Small joysticks on a table-side control box move an X-ray gantry. Someone leaning against the box's front must not push them, so a low barrier stands before them.

Datum: the middle of the barrier's two mounting holes, on the lid's surface.
- Holes: 6.5 mm, at x ±132, in a plastic lid 3 mm thick that can be reached from below.
- Joysticks, 46 mm tall, with knobs 30 mm wide: at x -55 and 30, 26 mm behind the line of the holes, and at x 92, 60 mm behind.
- A light lean: 50 N toward the sticks, spread along the top.
- The user must see the sticks and reach them.
- Saline and disinfectant every day; no corners that catch gloves or drapes.
- For 200 boxes a year, one each.

Seen from the user's side, the barrier should almost vanish, and it must survive disinfectant. A single bent wire of 304 stainless steel, 5 mm thick, does that without paint, welds or corners.

Its legs stand at x ±132, and between them it runs straight, 48 mm above the lid, so a body meets the wire before the 46 mm sticks. On upright legs, a dip to 14 mm between x -95 and 30 would let the fingers in, but a lean too. A hip or a belly is wider than that 125 mm and would still rest on the high runs, but it bulges between them: one rounded to a radius of 100 mm sinks in 19 mm at x -55, where the knob would begin 13.5 mm behind the wire's front. That lean would push the stick and move the gantry. A straight wire right above its holes would pass only 8.5 mm before the knobs at x -55 and 30, where no finger fits. So 12 mm above the lid, clear of the upper nuts, the legs bend toward the user at 45 degrees, until the straight run lies 30 mm before the holes: that leaves 38.5 mm, enough for a 20 mm finger and for the 15 mm that a knob comes nearer when its stick is pulled 20 degrees.

The legs go 10 mm below the lid's surface. Their ends are threaded M5, for a nut above and one below the lid. Plain nuts, 8 mm across flats, would bear on a rim of only 0.75 mm round the 6.5 mm holes and dig into the plastic, so both are flanged nuts of stainless steel, about 12 mm wide. The weakest place is the thread just above the upper nut. Each leg takes half of the 50 N: 25 N x 43 mm / 6.4 mm³ = 168 MPa, under the 205 MPa that annealed 304 bears before it yields, but a hard shove would bend it. All bends have one radius, 14 mm, so one tool makes them.

CAD program (CadQuery, mm):

```python
"""Front guard."""

import cadquery as cq

WIRE_D = 5  # both ends are threaded M5, for flanged nuts above and below the lid
GUARD_HALF = 132
GUARD_KNEE, GUARD_REACH, GUARD_TOP = 18, 30, 48  # above the upper nuts the legs lean toward the user, so that fingers fit between the straight top and the knobs

GUARD_WIRE = cq.Wire.makePolygon(
    [
        cq.Vector(s * GUARD_HALF, y, z)
        for s, y, z in (
            (-1, 0, -10),
            (-1, 0, GUARD_KNEE),
            (-1, -GUARD_REACH, GUARD_TOP),
            (1, -GUARD_REACH, GUARD_TOP),
            (1, 0, GUARD_KNEE),
            (1, 0, -10),
        )
    ]
).fillet(14)

result = (
    cq.Workplane("XY", origin=(-GUARD_HALF, 0, -10))
    .circle(WIRE_D / 2)
    .sweep(cq.Workplane(obj=GUARD_WIRE))
)
```
